The outer skin of a robotic mower is also its bumper. Datum: the ground under the middle of the drive axle.

- It rides on four guides with 4.2 mm screws: 56 mm either side, 417 ahead, 120 up; and 113 either side, 40 behind, 191 up. Struck in front, it moves back 10 mm, and off-centre it also swings up to 0.4 degrees about the rear guides.
- Drive wheels: 220 mm across, 165 to 213 mm from the middle. Casters, 92 mm across, sweep 70 mm at the height of their axles, 46 up, and less above, round points 111 either side, 386 ahead.
- Blades sweep a 100 mm radius round a point 82 right, 198 ahead. The skirt must reach 45 mm beyond them on the right, down to 55 mm.
- Two sensor holes, 19 mm: 170 either side, 443 ahead, 111 up.
- A top cover takes six 2.9 mm screws from below: 96 either side, 392 ahead; 101, 105 ahead; 92, 76 behind. A nose panel takes four 4.2 mm screws: 19 either side, 458 ahead; 56, 456 ahead.
- At most 700 x 500 x 280 mm; press limit 1,000 tonnes.
- Sun, rain, knocks; 30,000 a year.

One moulding makes the skin stiff enough to pass a knock at any point to the four guides. ASA keeps its colour and toughness in the sun. The wall is 4.2 mm, which takes the knocks and lets the part fill from one gate at the nose. Even its full rectangle, 0.62 x 0.44 m at 30 MPa, needs about 830 tonnes.

On the right the skirt swells into a flare 233 mm from the middle, 51 mm beyond the blades, with its rim 49 mm above the ground. The wheel arches stand at least 12 mm off the tyres; after 10 mm of travel about 2 mm remain, and about 1 mm where the shell also swings.

Each guide has a post with four gussets. Ribs inside the nose back the panel and stay just clear of the casters' sweep when the shell is pushed in. The top is open under the cover, with ears left for its screws.

Everything draws vertically except the two sensor holes, which slides form from the front.

The part in build123d (millimetres):

```python
"""Shell."""

import functools
import math
from build123d import *

WALL = 3  # of the large mouldings
DRAFT = math.tan(math.radians(1))
PILOT = 3.3
BOSS = 8.6
SMALL_CLEAR = 3.3
FOOT = 28  # the skirt's surface runs down to here, and the rim is cut from it
SHELL_ROWS = [  # foot (x, y), lip, hollow between lip and crease, crease, seam with the cover
    ((0, -478), (0, -471, 100), 0, (0, -468, 130), (0, -446, 150)),
    ((56, -476), (55, -469, 100), 0, (55, -466, 130), (52, -445, 150)),
    ((115, -466), (113, -459, 100), 0, (112, -456, 131), (104, -439, 150)),
    ((159, -451), (155, -445, 100), 0, (154, -442, 132), (140, -428, 151)),
    ((188, -425), (182, -422, 100), 0, (179, -420, 133), (162, -408, 152)),
    ((197, -388), (190, -387, 100), 0, (187, -387, 135), (167, -381, 154)),
    ((199, -337), (191, -337, 104), 0, (188, -337, 138), (168, -334, 156)),
    ((200, -268), (192, -268, 108), 0, (188, -268, 142), (169, -274, 159)),
    ((200, -218), (192, -218, 110), 0, (188, -218, 144), (170, -231, 161)),
    ((201, -188), (193, -188, 112), 0, (189, -193, 149), (166, -205, 166)),
    ((204, -160), (197, -158, 122), 1, (187, -169, 172), (152, -189, 188)),
    ((206, -138), (201, -135, 150), 3, (177, -144, 206), (134, -174, 212)),
    ((207, -112), (200, -112, 194), 3, (165, -117, 241), (123, -152, 217)),
    ((207, -72), (199, -72, 230), 2, (164, -89, 250), (120, -109, 217)),
    ((207, -20), (199, -20, 243), 1, (164, -24, 251), (119, -37, 218)),
    ((207, 38), (199, 36, 243), 1, (162, 37, 251), (118, 30, 219)),
    ((201, 72), (193, 68, 235), 2, (161, 76, 252), (117, 68, 221)),
    ((184, 97), (176, 92, 221), 2, (157, 91, 250), (113, 90, 221)),
    ((153, 115), (149, 108, 204), 1, (137, 99, 225), (100, 104, 220)),
    ((116, 128), (114, 122, 193), 0, (112, 116, 209), (82, 111, 220)),
    ((63, 139), (62, 133, 193), 0, (62, 127, 210), (46, 118, 221)),
    ((0, 141), (0, 135, 193), 0, (0, 129, 211), (0, 120, 221)),
]
SHELL_WALL = 4.2  # takes the knocks, and fills from one gate at the nose
RIM_Z, RIGHT_RIM_Z, TAIL_RIM_Z = 58, 49, 180
ARCH = [(-127, 60), (-125, 95), (-120, 133), (-108, 168), (-89, 197), (-62, 218), (-30, 231), (5, 236), (36, 236), (62, 230), (84, 216), (100, 198), (111, 186), (122, TAIL_RIM_Z)]
HORN = [(-205, RIM_Z, 160), (-139, 35, 11), (-120, 72, 0)]
FLARE_ROWS = [  # y, reach of the brim, reach and height of the shoulder above it
    (-352, 192, 189, 70), (-325, 200, 197, 72), (-298, 210, 201, 73), (-268, 222, 203, 75), (-235, 230, 204, 76), (-200, 233, 205, 78), (-168, 232, 206, 78),
    (-140, 226, 207, 78), (-114, 215, 207, 78)]
FLARE_ROOT = 186
FLARE_SHOULDER = [(-7, 3), (-1.5, -2)]  # from the shoulder's corner
FLARE_BRIM = [(0.2, 65), (0.7, 61), (0.92, 57), (1, 48)]  # share of the way from shoulder to edge, z
NOSE_Y, NOSE_RADIUS, NOSE_SWEEP, NOSE_LEAN = -484, 520, 19, 0.05
BUMPER_HALF, BUMPER_CORNER, BUMPER_END = 195, 21, -326
LEDGE_Z, POD_Z, POD_X, POCKET_Z, SET_BACK = 111, 127, 124, 85, 4.5
CHEEK = [(-349, 99, 8), (-396, 98, 5), (-411, POD_Z, 6)]  # the bumper's stepped tail
SONAR_X, SONAR_Y, SONAR_Z, SONAR_HOLE = 170, -443, 111, 19
PANEL = [(102, RIM_Z, 0), (78, 96, 22)]  # the nose panel's left half, seen from the front
PANEL_TOP = PANEL[1][1]
PLATE_X = 19
PLATE_Y = -475
PLATE_AT = Pos(0, PLATE_Y, PANEL_TOP - WALL) * Rot(0.6, 0, 0)  # the underside of the nose panel's shelf, tilted by its draft; the charging plates are screwed on under it
PANEL_SCREWS = [(PLATE_X, -458), (56, -456)]
TOWERS = [(96, -392, 196), (101, -105, 218), (92, 76, 221.5)]  # the cover's screws and the height of their seats
TOWER_SEAT = 5.5
GLIDE_FLANGE = 2
RIB, GUSSET, PANEL_BACKS = 2.4, 13, (88, 98)  # inside the shell
TUB_RIM = 186
TUB_FRONT_FLOOR = 118
FRONT_GLIDE, REAR_GLIDE = (56, -417, TUB_FRONT_FLOOR), (113, 40, TUB_RIM + WALL)  # and the face that each slides on


def outline(corners, z=0.0, grow=0.0):
    """A closed outline at height z through corners (x, y) or (x, y, radius), grown all round by grow."""
    spots = [Vector(c[0], c[1], z) for c in corners]
    sense = math.copysign(1, sum(a.cross(b).Z for a, b in zip(spots, spots[1:] + spots[:1])))
    ends, arcs = [], []
    for k, here in enumerate(spots):
        come, go = (here - spots[k - 1]).normalized(), (spots[(k + 1) % len(spots)] - here).normalized()
        out = Vector(come.Y + go.Y, -come.X - go.X, 0) * (sense / (1 + come.dot(go)))
        here, turn = here + out * grow, math.atan2(come.cross(go).Z, come.dot(go))
        radius = max(corners[k][2] + grow * sense * math.copysign(1, turn), 0.3) if corners[k][2:] and corners[k][2] else 0
        reach = radius * math.tan(abs(turn) / 2)
        ends.append((here - come * reach, here + go * reach))
        arcs.append([Edge.make_tangent_arc(ends[-1][0], come, ends[-1][1])] if radius else [])
    edges = []
    for k, (_, leave) in enumerate(ends):
        arrive = ends[(k + 1) % len(ends)][0]
        edges += arcs[k] + ([Edge.make_line(leave, arrive)] if (arrive - leave).length > 1e-4 else [])
    return Wire(edges)


def oblong(width, length, radius=0.0, x=0.0, y=0.0):
    return [(x + i * width / 2, y + j * length / 2, radius) for i, j in ((-1, -1), (1, -1), (1, 1), (-1, 1))]


def both(half):
    """The corners of a symmetric outline, from those of its left half."""
    return half + [(-c[0], *c[1:]) for c in reversed(half) if c[0]]


def pairs(*spots):
    return [(side * s[0], *s[1:]) for s in spots for side in (1, -1)]


def tiers(corners, *levels):
    """A loft of one outline through levels (z, grow): drafted walls, steps and chamfers."""
    return Solid.make_loft([outline(corners, z, grow) for z, grow in levels], ruled=True)


def slab(corners, z0, z1, grow=0.0):
    return Solid.extrude(Face(outline(corners, z0, grow)), (0, 0, z1 - z0))


def drafted(corners, root, tip, grow=0.0, draft=DRAFT):
    """An outline drawn from root to tip, narrowing by the draft."""
    return tiers(corners, (root, grow), (tip, grow - abs(tip - root) * draft))


def turned(profile, x=0.0, y=0.0, arc=360):
    """The outline (r, z) or (r, z, radius) revolved about the upright through x, y."""
    return Pos(x, y, 0) * Solid.revolve(Plane.XZ * Face(outline(profile)), arc, Axis.Z)


def peg(x, y, d, root, tip, draft=DRAFT):
    """A round boss or core pin, d across at its tip."""
    return turned([(0, root), (d / 2 + abs(tip - root) * draft, root), (d / 2, tip), (0, tip)], x, y)


def rod(d, z0, z1, x=0.0, y=0.0):
    return Solid.make_cylinder(d / 2, abs(z1 - z0), Plane((x, y, min(z0, z1))))


def pilot(x, y, d, mouth, floor):
    """A cored hole for a thread-forming screw, with its lead-in."""
    way = math.copysign(1, floor - mouth)
    return turned([(0, mouth - way), (d / 2 + 0.5, mouth - way), (d / 2 + 0.5, mouth), (d / 2 + 0.04, mouth + way * 0.6),
        (d / 2 + 0.04 - abs(floor - mouth) * DRAFT * 0.55, floor), (0, floor)], x, y)


SIDE = Plane.YZ  # outlines (y, z), drawn out along x
FRONT = Plane.XZ  # outlines (x, z), drawn out along -y


def spokes(count, profile, thick, root, tip, start=0):
    """Radial ribs of one outline (r, z), thinning from root to tip."""
    rib = (FRONT * slab(profile, -thick, thick)) & drafted(oblong(400, thick), root, tip, 0, DRAFT * 0.6)
    return [Rot(0, 0, start + k * 360 / count) * rib for k in range(count)]


def line_through(row):
    """Points at half steps on the smooth line that a row of stations steers; it crosses the middle plane squarely."""
    row = [Vector(p) for p in row]
    row = [Vector(-row[1].X, row[1].Y, row[1].Z), *row, Vector(-row[-2].X, row[-2].Y, row[-2].Z)]
    points = []
    for k in range(1, len(row) - 1):
        points.append((row[k - 1] + row[k] * 4 + row[k + 1]) / 6)
        if k < len(row) - 2:
            points.append((row[k - 1] + (row[k] + row[k + 1]) * 23 + row[k + 2]) / 48)
    return points


def ways(line):
    return [Vector(line[1].X, 0, 0), *((b - a) / 2 for a, b in zip(line, line[2:])), Vector(-line[-2].X, 0, 0)]


def hoop(line):
    """The two edges of a line and its mirror image."""
    halves = [line, [Vector(-p.X, p.Y, p.Z) for p in line]]
    return [Edge.make_spline(h, [Vector(h[1].X, 0, 0), Vector(-h[-2].X, 0, 0)], parameters=list(range(len(h))), scale=False) for h in halves]


def inward(line, by, z=None):
    """The line moved level toward the middle, and to height z if that is given."""
    moved = [p + Vector(-t.Y, t.X, 0).normalized() * by for p, t in zip(line, ways(line))]
    return moved if z is None else [Vector(p.X, p.Y, z) for p in moved]


def sunk(lines, depth):
    """The lines of the surface that lies depth under the one through the given lines."""
    out = []
    for j, line in enumerate(lines):
        out.append([])
        for k, (p, along) in enumerate(zip(line, ways(line))):
            normals = [along.cross(lines[i + 1][k] - lines[i][k]).normalized() for i in (max(j - 1, 0), min(j, len(lines) - 2))]
            out[-1].append(p - (normals[0] + normals[1]) * (depth / (1 + normals[0].dot(normals[1]))))
    return out


def mound(lines, blends):
    """A solid lofted through closed lines, of which the first and last are flat.
    At each line between, blends gives the width of its rounding, 0 for a sharp edge, or None where the surface runs smoothly through it."""
    strips, strip = [], [lines[0]]
    for before, line, after, blend in zip(lines, lines[1:], lines[2:], blends):
        if blend is None:
            strip.append(line)
        elif not blend:
            strips, strip = strips + [strip + [line]], [line]
        else:
            a, b = ([p + (q - p) * (blend / (blend ** 2 + (0.45 * (q - p).length) ** 2) ** 0.5 * 0.45) for p, q in zip(line, other)] for other in (before, after))
            strips, strip = strips + [strip + [a], [a, [(u + p * 2 + v) / 4 for u, p, v in zip(a, line, b)], b]], [b]
    strips.append(strip + [lines[-1]])
    faces = [Face(Wire(hoop(lines[0]))), Face(Wire(hoop(lines[-1])))]
    for strip in strips:
        for edges in zip(*map(hoop, strip)):
            faces.append(Face.make_surface_from_curves(*edges) if len(edges) == 2 else Shell.make_loft([Wire([e]) for e in edges]).face())
    return Solid(Shell(faces)).fix()


SEAM = line_through([row[4] for row in SHELL_ROWS])


@functools.cache
def shell_body(depth):
    """The shell's skirt, fenders and flange as one solid, depth under the outer face."""
    foot = line_through([(*row[0], FOOT) for row in SHELL_ROWS])
    lip, crease = (line_through([row[k] for row in SHELL_ROWS]) for k in (1, 3))
    sag = line_through([(0, row[2], 0) for row in SHELL_ROWS])
    hollow = [(a + b) / 2 - t.cross(b - a).normalized() * s.Y for a, b, t, s in zip(lip, crease, ways(lip), sag)]
    step = inward(SEAM, 6)
    flange = [Vector(p.X * 0.4, -150 + (p.Y + 150) * 0.6, p.Z) for p in SEAM]
    lines = sunk([foot, lip, hollow, crease, SEAM, step], depth)
    lines[0] = [Vector(p.X, p.Y, FOOT - depth) for p in lines[0]]
    lines[-1] = [p - Vector(0, 0, depth) for p in inward(SEAM, 8)]
    lines.append([p - Vector(0, 0, depth) for p in flange])
    return mound(lines + [[Vector(p.X * 0.1, -150 + (p.Y + 150) * 0.1, 200 - depth) for p in SEAM]], [3, None, 2.5, 0, 0, 0])


def nose(depth, top=POD_Z + 5):
    """The bumper's face and sides, from the foot up to top."""
    apex = NOSE_Y + NOSE_RADIUS * (1 - 1 / math.cos(math.radians(NOSE_SWEEP)))
    plan = both([(0, apex, NOSE_RADIUS), (BUMPER_HALF, apex + BUMPER_HALF * math.tan(math.radians(NOSE_SWEEP)), BUMPER_CORNER), (BUMPER_HALF + 5, BUMPER_END + 10, 0)])
    return tiers(plan, *((z, (RIM_Z - z) * NOSE_LEAN - depth) for z in (FOOT + 4 - depth, top)))


@functools.cache
def bumper_body(depth):
    """The bumper with its ledge, its two sonar pods and their stepped tails. A bevel runs along it, and dips under each pod."""
    def bevel(low):
        back = [(NOSE_RADIUS - SET_BACK - depth - (z - RIM_Z) * NOSE_LEAN, z) for z in (150, low + 6 - depth * 0.4)]
        section = [(back[1][0] + 2 * SET_BACK + depth, back[1][1] - 12 - depth), (NOSE_RADIUS + 9, 150), *back]
        return Pos(0, NOSE_Y + NOSE_RADIUS, 0) * Rot(0, 0, -90 - 18.5) * turned(section, arc=37)

    pocket = [(SONAR_X + 30, SONAR_Y - 14), (SONAR_X + 17.5, SONAR_Y, 9), (SONAR_X - 16, SONAR_Y, 9), (SONAR_X - 29, SONAR_Y - 16, 14), (SONAR_X - 55, SONAR_Y - 36),
        (SONAR_X - 55, SONAR_Y - 60), (SONAR_X + 30, SONAR_Y - 60)]
    dip = [(POD_X - 14, 120), (POD_X + 22, 72), (SONAR_X + 12, 72), (SONAR_X + 12, 160), (POD_X - 14, 160)]
    with BuildPart() as bumper:
        add(nose(depth))
        add(SIDE * slab([(-520, FOOT - 9), (BUMPER_END, FOOT - 9), *CHEEK, (-520, POD_Z)], -220, 220, -depth), mode=Mode.INTERSECT)
        add(FRONT * slab(both([(POD_X - 2, LEDGE_Z, 9), (POD_X + 13, POD_Z + 12, 0)]), 380, 520, depth), mode=Mode.SUBTRACT)
        add(bevel(LEDGE_Z - 10), mode=Mode.SUBTRACT)
        add([bevel(POCKET_Z + 0.5) & FRONT * tiers([(side * x, z) for x, z in dip], (450 - depth, depth - 9), (476 - depth, depth + 7)) for side in (1, -1)], mode=Mode.SUBTRACT)
        add([tiers([(side * c[0], *c[1:]) for c in pocket], (POCKET_Z - depth, depth - 7.5), (POCKET_Z + 7 - depth * 0.5, depth - 0.4), (150, depth + 0.8))
            for side in (1, -1)], mode=Mode.SUBTRACT)
        if not depth:
            side_faces = bumper.faces().filter_by(lambda f: abs(f.normal_at().X) > 0.99 and abs(f.center().X) > SONAR_X + 20)
            fillet([e for f in side_faces for e in f.edges() if e.center().Y > CHEEK[2][0] - 4 and e.center().Z > FOOT + 9], 2.5)
    return bumper.part


@functools.cache
def flare_body(depth):
    """The flare over the blades, on the right: a straight shoulder, and under it a flat round brim."""
    sections = []
    for y, reach, shoulder, high in FLARE_ROWS:
        section = [(min(FLARE_ROOT, shoulder - 14), high + 9), *((shoulder + out, high + up) for out, up in FLARE_SHOULDER),
            *((shoulder + share * (reach - shoulder), z) for share, z in FLARE_BRIM), (reach + 1.5, FOOT + 2)]
        shape = [Vector(-x, y, z) for x, z in section]
        along = [b - a for a, b in zip(shape[:1] + shape, shape[1:] + shape[-1:])]
        shape = [p + Vector(-t.Z, 0, t.X).normalized() * depth for p, t in zip(shape, along)]
        back = [Vector(20 - FLARE_ROOT, y, p.Z) for p in (shape[-1], shape[0])]
        sections.append(Wire([Edge.make_spline(shape, parameters=[0, 1.3, 2.2, 3.4, 4.6, 5.4, 6.2, 7.9]), *Wire.make_polygon([shape[-1], *back, shape[0]], close=False).edges()]))
    return Solid.make_loft(sections)


def under_rim(lift=0.0):
    """All that lies under the shell's rim: wheel arches, the left horn, and the lower skirt on the right."""
    arch = [Vector(0, y + math.copysign(lift, y) * min(abs(y) / 110, 1), z + lift) for y, z in ARCH]
    back = [arch[-1], Vector(0, 200, arch[-1].Z), Vector(0, 200, -20), Vector(0, arch[0].Y - 3, -20), arch[0]]
    line = Edge.make_spline(arch)
    edge = Wire.make_polygon([line @ (k / 70) for k in range(71)], close=False).edges() if lift else [line]  # the mould shuts off on flats
    wheels = Solid.extrude(Pos(-300, 0, 0) * Face(Wire([*edge, *Wire.make_polygon(back, close=False).edges()])), (600, 0, 0))
    wheels -= FRONT * slab(both([(98, TAIL_RIM_Z + 1 + lift), (168, 251 + lift)]), -119, 200)
    left = SIDE * slab([(-560, -20), (-560, RIM_Z), *HORN, (-100, 72), (-100, -20)], 0, 300, lift)
    right = SIDE * slab([(-560, -20), (-560, RIGHT_RIM_Z), (-149, RIGHT_RIM_Z, 8), (-118, 80), (-100, 80), (-100, -20)], -300, 0, lift)
    front = FRONT * slab([(-186, RIM_Z), (10, RIM_Z), (10, 0), (-193, 0), (-192, RIGHT_RIM_Z - 2)], 420, 560, lift)
    notch = FRONT * slab(both([(PANEL[0][0] + 24, 2 * RIM_Z - PANEL_TOP, 0), PANEL[1]]), 466, 520, lift)
    return [wheels, left, right, front, notch]


@functools.cache
def shell_solid(depth):
    with BuildPart() as whole:
        add(shell_body(depth))
        add(bumper_body(depth))
        add(flare_body(depth))
    return whole.part


def shell_window():
    """The opening in the flange under the cover, which leaves ears for the screws."""
    ears = both([(76, -402, 8), (76, -374, 8), (180, -374, 0), (180, -124, 0), (89, -124, 8), (89, -86, 8), (106, -86, 6), (106, 20, 6), (85, 20, 8), (85, 104, 14)])
    return Solid.extrude(Face(Wire(hoop(inward(SEAM, 6, 120)))), (0, 0, 120)) & slab(ears, 110, 250)


def sonar_holes(start):
    return [FRONT * rod(SONAR_HOLE, -SONAR_Y - 7, start, x, SONAR_Z) for x in (SONAR_X, -SONAR_X)]


def panel_back(x):
    """A rib inside the bumper, whose foot stands behind the nose panel's corner."""
    (wide, low, _), (narrow, high, _) = PANEL
    face = NOSE_Y + NOSE_RADIUS - math.sqrt(NOSE_RADIUS ** 2 - x * x) + 6.4
    step = low + (high - low) * (wide - abs(x)) / (wide - narrow) + 3
    section = [(face + 0.2, RIM_Z), (face + 3.4, RIM_Z), (face + 8, LEDGE_Z), (face - 6, LEDGE_Z), (face - 6, step), (face, step)]
    return (SIDE * slab(section, x - 3, x + 3)) & drafted(oblong(RIB + 0.4, 60, 0, x, face), LEDGE_Z + 1, RIM_Z - 1, 0, DRAFT * 0.55) & bumper_body(SHELL_WALL / 2)


@functools.cache
def make_shell():
    (front_x, front_y, seat), flange = TOWERS[0], 149
    posts = [(x, y, z + GLIDE_FLANGE, top) for glide, top in ((FRONT_GLIDE, flange), (REAR_GLIDE, 217.5)) for x, y, z in pairs(glide)]
    with BuildPart() as shell:
        add(shell_solid(0))
        add(shell_solid(SHELL_WALL), mode=Mode.SUBTRACT)
        for part in under_rim():
            add(part, mode=Mode.SUBTRACT)
        add(shell_window(), mode=Mode.SUBTRACT)
        # seats for the cover's screws, posts for the glides, and bosses for the nose panel
        add([peg(x, front_y, 12.5, flange, seat) for x in (front_x, -front_x)] + [peg(x, y, 11, z - TOWER_SEAT, z) for x, y, z in pairs(*TOWERS[1:])]
            + [peg(x, y, BOSS, top, z, DRAFT * 0.6) for x, y, z, top in posts])
        add([peg(x, y, 7.2, 145, shelf(y)[1] + 0.02, DRAFT * 0.55) & shell_body(SHELL_WALL / 2) for x, y in pairs(*PANEL_SCREWS)])
        # gussets on the posts, webs from posts and bosses to the nose, and ribs that back the nose panel
        for x, y, z, top in posts:
            gusset = [(3, z + 3), (5, z + 3), (GUSSET, top - 4), (GUSSET, top + 12), (3, top + 12)]
            add([(Pos(x, y, 0) * rib) & shell_body(SHELL_WALL / 2) for rib in spokes(4, gusset, RIB, top, z)])
        webs = [(x, y, y - PANEL_SCREWS[1][1], z + 5) for x, y, z in pairs(FRONT_GLIDE)] + [(x, y, 20, LEDGE_Z - 3) for x, y in pairs(*PANEL_SCREWS)]
        add([drafted(oblong(RIB - 0.2, long, 0, x, y - long / 2), flange, low, 0, DRAFT * 0.6) & shell_body(SHELL_WALL / 2) for x, y, long, low in webs])
        add([panel_back(side * x) for x in PANEL_BACKS for side in (1, -1)])
        # their holes, and those for the sonars
        add([peg(x, front_y, 7.5, flange - 6, seat - TOWER_SEAT) for x in (front_x, -front_x)] + [pilot(x, y, PILOT, z, top - 1.5) for x, y, z, top in posts]
            + [pilot(x, y, PILOT, shelf(y)[1], PANEL_TOP + 38) for x, y in pairs(*PANEL_SCREWS)] + sonar_holes(-SONAR_Y + 4), mode=Mode.SUBTRACT)
        add([rod(SMALL_CLEAR, z - 6, z + 1, x, y) for x, y, z in pairs(*TOWERS)], mode=Mode.SUBTRACT)
    return shell.part


def shelf(y):
    """The heights of the underside and the top of the nose panel's shelf."""
    draft = (y - PLATE_Y) * math.tan(math.radians(PLATE_AT.orientation.X))
    return PANEL_TOP - WALL + draft, PANEL_TOP - 0.3 - draft


result = make_shell()
```
